The front door of a printer's electrical cabinet, 300 a year. It faces the public, must hold back coarse plaster dust and must open wide.

From the cabinet's left side, front plane and the doorway's lower edge:
- The opening is 703 mm high and takes the cabinet's full width of 360 mm, outer sides included.
- Jambs 20 mm wide lie 23 mm behind the front plane. The left one carries a foam strip, 6 x 3 mm, from 3 to 9 mm, to be squeezed by a third.
- Two hinges are screwed to the right outer side, at heights 116 and 586 mm. Each has two M4 screws 26 mm apart, 11.5 mm behind the front plane.
- A quarter-turn latch with a 20 x 54 mm body and M4 screws 72 mm apart, one above the other. Its cam reaches 50 mm and must grip behind the left jamb.
- An earth wire needs an M4 stud inside.

Because the opening runs through to the cabinet's sides, the door has to form those sides too. A shallow pan does this: 360 x 699 mm, with returns 21 mm deep all round and a 2 mm gap above and below. The returns also stiffen the large face, so 1.2 mm DC01 is enough.

The back edge stands 2 mm before the jambs. On both sides it folds in once more to a 10 mm lip, which covers a foam strip on the jamb and presses it from 3 to 2 mm. With a lip on the latch side only, the 2 mm gap on the hinge side would let dust in.

Above and below, the 2 mm gaps would let dust in too, and no jamb stands behind them. So foam strips of 6 x 3 mm go on the outside of the upper and lower returns, over their full 354 mm and along their back edges, 15 to 21 mm behind the front plane. The doorway squeezes them from 3 to 2 mm. They rub on its edges whenever the door closes, so they wear and have to be renewed. The folds leave 3 mm notches at the four corners, which are filled with sealant, the lips' ends included.

The cabinet's designer is asked for the rest: a like strip on the right jamb, 3 to 9 mm from the right side; both jamb strips over the opening's full 703 mm, where the left one now stops 8 mm short at each end, so that the four strips meet at the corners; and sealant in the 3 mm gaps above and below the jambs, out to the cabinet's sides. Until the cabinet has these, dust still gets in on the hinge side and at the corners.

The right return carries the hinges, with holes for four press-in M4 nuts, since 1.2 mm is too thin to tap. The latch's opening lies 56 mm from the left edge, so its 50 mm cam overlaps the jamb by 14 mm. The earth stud has its hole in the lower return, out of sight.

The blank is laser-cut, its edges are broken, and it is folded and powder-coated. Then the notches are sealed and the two foam strips stuck on.

CAD program (CadQuery, mm):

```python
"""Door, drawn in its place on the cabinet: x runs to the right from the cabinet's middle, so its left side is x = -180; the front plane is y = -270, and the doorway's lower edge z = 54."""

import cadquery as cq

BOTH = (-1, 1)
CLEAR = {3: 3.4, 4: 4.5, 5: 5.5, 6: 6.6, 8: 9}  # ISO 273 medium
CLINCH = {3: (4.2, 6.3, 1.5), 4: (5.4, 7.9, 2)}  # self-clinching nuts: shank, body, height
FINE_EDGE = 0.2
BASE_W = 360
BASE_L = 540
SHEET = 1.2
CAB_FRONT = -BASE_L / 2
CAB_X = BASE_W / 2
PLINTH = 54
LINTEL = 757
DOOR_DEPTH, DOOR_GAP, DOOR_LIP = 21, 2, 10
DOOR_Z = (PLINTH + DOOR_GAP, LINTEL - DOOR_GAP)
LATCH_AT = (-124, CAB_FRONT, 398)
LATCH_BODY = (20, 54)
LATCH_SCREWS = 72
HINGE_AT, HINGE_Z, HINGE_HOLES = (CAB_X + 4, -247.5), (170, 640), (11, 26)
DOOR_EARTH = (130, CAB_FRONT + 12, DOOR_Z[0])


def block(w, d, h, y, z):
    """A box centred on x = 0, with its front at y and its underside at z."""
    return cq.Workplane("XY", origin=(0, y, z)).box(w, d, h, centered=(True, False, False))


def break_edges(part, t, size):
    """Chamfers both sides of the outline and cut-outs of a sheet t thick."""

    def across(edge):
        return abs(edge.Length() - t) < 1e-4

    cut = part.faces().filter(lambda face: any(across(edge) for edge in face.Edges()))
    return cut.edges().filter(lambda edge: not across(edge)).chamfer(size)


(low, high), back, corner = DOOR_Z, CAB_FRONT + DOOR_DEPTH, 2 * SHEET + 0.6
side_h = high - low - 2 * corner

# each lip presses a foam strip on its jamb
sides = (
    block(BASE_W, DOOR_DEPTH, side_h, CAB_FRONT, low + corner)
    .edges("|Z")
    .fillet(2 * SHEET)
    .cut(
        block(BASE_W - 2 * SHEET, DOOR_DEPTH - 2 * SHEET, side_h, CAB_FRONT + SHEET, low + corner)
        .edges("|Z")
        .fillet(SHEET)
    )
    .cut(block(BASE_W - 2 * DOOR_LIP, 3 * SHEET, side_h, back - 2 * SHEET, low + corner))
)

# foam strips go on the outside of these returns, and sealant in the corner notches
returns = (
    block(BASE_W - 2 * corner, DOOR_DEPTH, high - low, CAB_FRONT, low)
    .edges("|X and <Y")
    .fillet(2 * SHEET)
    .cut(
        block(BASE_W - 2 * corner, DOOR_DEPTH, high - low - 2 * SHEET, CAB_FRONT + SHEET, low + SHEET)
        .edges("|X and <Y")
        .fillet(SHEET)
    )
)

latch_opening = (
    cq.Workplane("XY", origin=LATCH_AT)
    .box(LATCH_BODY[0] + 0.6, 4 * SHEET, LATCH_BODY[1] + 0.6)
    .edges("|Y")
    .fillet(2)
)

door = break_edges(sides.union(returns).cut(latch_opening), SHEET, FINE_EDGE)

# Small round holes stay square, for what is pressed or screwed into them.
latch_holes = (
    cq.Workplane("XZ", origin=LATCH_AT)
    .pushPoints([(0, s * LATCH_SCREWS / 2) for s in BOTH])
    .circle(CLEAR[4] / 2)
    .extrude(-SHEET)
)
hinge_holes = (
    cq.Workplane("YZ", origin=(CAB_X, 0, 0))
    .pushPoints([(HINGE_AT[1] - HINGE_HOLES[0], z + s * HINGE_HOLES[1] / 2) for z in HINGE_Z for s in BOTH])
    .circle(CLINCH[4][0] / 2)
    .extrude(-SHEET)
)
earth_hole = cq.Workplane("XY", origin=DOOR_EARTH).circle(4 / 2).extrude(SHEET)

result = door.cut(latch_holes).cut(hinge_holes).cut(earth_hole)
```
